The vertical ram of a gantry is a rectangular steel tube, open at the top. It needs a closure that also serves for lifting and as a last stop.

Positions are from the tube's centre line.
- Tube: 120 mm deep toward the carriage (±60) and 200 mm wide (±100).
- A lifting eye with an M12 thread, 20 mm long, sits on the centre line. It lifts ram and gripper, 215 kg.
- If the normal lower stop breaks away, steel and all, a 40 mm round bumper must land on a guide block below. The bumper's centre lies 85 mm toward the carriage and 75 mm to the near side. Its M10 stud is 10 mm long.
- The loaded ram, 2.6 kN, may come to rest on that bumper.
- Dust must stay out of the tube. Twelve a year.

One flat plate does all three jobs. It is laser-cut from 12 mm S235, 170 x 200 mm with 10 mm corners, and drilled after it has been welded to the tube.

It matches the tube on three sides and overhangs by 50 mm toward the carriage. The bumper's edge reaches 105 mm from the centre line and the plate 110 mm, so the rubber is backed over its whole face.

The thickness comes from the threads: 12 mm gives the M12 eye one diameter of engagement and takes the full 10 mm stud. It also carries the overhang. With 2.6 kN acting 25 mm outside the tube's face, and 60 mm of the plate's width taking part, the bending stress is about 45 MPa. A hard impact would be higher, which is acceptable for a stop that works only after another has failed.

The model, in FreeCAD:

```python
"""Ram cap."""

import FreeCAD as App
import Part
from FreeCAD import Vector

BUMPER_D = 40
RAM_TUBE = (200, 120, 5)
RAM_FACE = RAM_TUBE[1] / 2
RAM_CAP, RAM_CAP_X = (170, 200, 12), -25
Z_RAIL_Y = 75


def plate(size, corner=3, x=0, y=0):
    """Plate with rounded corners, lying on z = 0."""
    box = Part.makeBox(*size, Vector(x - size[0] / 2, y - size[1] / 2, 0))
    upright = [e for e in box.Edges if e.BoundBox.ZLength > size[2] / 2]
    return box.makeFillet(corner, upright)


def holes(shape, diameter, points):
    bottom, height = shape.BoundBox.ZMin - 1, shape.BoundBox.ZLength + 2
    for x, y in points:
        shape = shape.cut(Part.makeCylinder(diameter / 2, height, Vector(x, y, bottom)))
    return shape


piece = plate(RAM_CAP, 10, x=RAM_CAP_X)
piece = holes(piece, 12, [(0, 0)])
piece = holes(piece, 10, [(-RAM_FACE - BUMPER_D / 2 - 5, -Z_RAIL_Y)])  # a last bumper, over the near guide block

result = piece
Part.show(result)
```
